- Job: hold a wheel motor's fixed axle down in its open seat, so that it neither lifts nor turns.
- Datum: the middle of the axle's upper flat. The axle is 14 mm round with flats 12 mm apart, so this flat is 7.2 mm wide.
- The arm below is 20 mm wide; its top is 50 mm long and lies 0.2 mm under the flat.
- M6 threads in the arm, 14 mm to each side of the axle's middle. Screws go in from above; their heads are 10 mm across, and their threads have a locking patch.
- Loads: up to 106 N upward from the tyre, 38.5 mm outboard of the arm's middle, and 5 N m of motor torque trying to turn the axle on its flats.
- Dry indoor use, close to the floor.
- Two per robot, 2,000 a year.

Torque is the larger load: 5 N m across a 7.2 mm flat pushes up with about 700 N, and the overhung tyre adds about 260 N at the cap's outer edge. Two screws at 1.5 kN each hold that down with a good margin.

The cap then works as a short beam. From the flat's edge to a screw is 10.4 mm, so the moment is 15.6 N m. Mild steel 4.76 mm thick and 20 mm wide has 75.5 mm³, which gives 207 MPa, under the steel's 235 MPa. That also limits the screws: about 1.8 N m of tightening, not the full torque of an M6. The locking patch takes torque of its own, which clamps nothing: read it while the screw still runs free, and add the 1.8 N m to it.

A flat plate with two 6.6 mm holes needs only a laser, with zinc plating against rust. It is as wide as the arm and 46 mm long, which leaves 9 mm from each hole's middle to the end. The corners are rounded to 4 mm.

CAD program (build123d, mm):

```python
"""Axle cap."""

import math
from build123d import *

CLEAR = {2.5: 2.9, 3: 3.4, 4: 4.5, 5: 5.5, 6: 6.6}  # ISO 273 clearance holes
SWING_W = 20
CLAMP_SCREWS = 28
CAP_T = 4.76


def rod(a, b, d, d_end=None):
    """A round bar from a to b, tapered if d_end is given."""
    plane, length = Plane(a, z_dir=Vector(b) - Vector(a)), math.dist(a, b)
    return Solid.make_cylinder(d / 2, length, plane) if d_end is None else Solid.make_cone(d / 2, d_end / 2, length, plane)


def holes(plane, spots, d, depth=10):
    """Round holes square to a plane, to depth on both sides of it. Tapped holes have the thread's major diameter."""
    add([rod(*(tuple(plane.from_local_coords((u, v, w))) for w in (-depth, depth)), d) for u, v in spots], mode=Mode.SUBTRACT)


with BuildPart() as cap:
    with BuildSketch():
        RectangleRounded(SWING_W, CLAMP_SCREWS + 18, 4)
    extrude(amount=CAP_T)
    holes(Plane.XY, [(0, s * CLAMP_SCREWS / 2) for s in (1, -1)], CLEAR[6])

result = cap.part
```
